We need the seal for a KF25 vacuum joint, 50,000 a year, made by a company that moulds rubber. It must be a standard AS568 size, so that users can buy spares anywhere.

It sits round an aluminium ring, in a concave groove with a 28.6 mm root diameter and 2.65 mm radius, centred on the joint's mid-plane. The groove's rims are 29.4 mm in diameter, and the seal has to pass over one of them by hand. It must then stay there by itself, without glue.

Two flat flange faces, 40 mm outside, close on it from both sides and stop at ±1.95 mm from the mid-plane. Before they close, the fitted seal must lie inside that 40 mm. Atmosphere pushes from outside, with 1e-7 mbar inside. It meets air, nitrogen, argon, helium and pump oil vapour at -25 to 80 °C.

The closed gap is 3.9 mm, so a standard 3.53 mm cord would never touch both faces, and standard rings of 6.99 mm cord start at a bore of over 110 mm. That leaves 5.33 mm.

A 27.94 mm bore, size AS568-320, stretches 2.4% on the 28.6 mm root, which gives the grip, and 5.2% while passing the rim. Fitted, the cord thins to 5.28 mm and the outside is 39.2 mm. Closing to 3.9 mm squeezes it 26%.

Nitrile of 70 Shore A suits these gases and temperatures and costs little. The ring is compression moulded at its free size, since one moulded to the groove's diameter would have no tension. The mould parts on the equator, so flash falls on the inner and outer diameters and both sealing bands stay unbroken. A plain torus needs no draft. Deflashing, washing and drying follow; the leak rate remains to be tested.

CAD program (OpenSCAD, mm):

```openscad
// O-ring. Nitrile, 70 Shore A, as moulded. It snaps over the groove's rim; its interference with the groove is the stretch that holds it.

$fn = 96;

o_ring_bore = 27.94;  // free size, smaller than the groove that it grips
cord = 5.33;

module o_ring() {
    rotate_extrude()
        translate([(o_ring_bore + cord) / 2, 0])
            circle(d = cord);
}

o_ring();
```
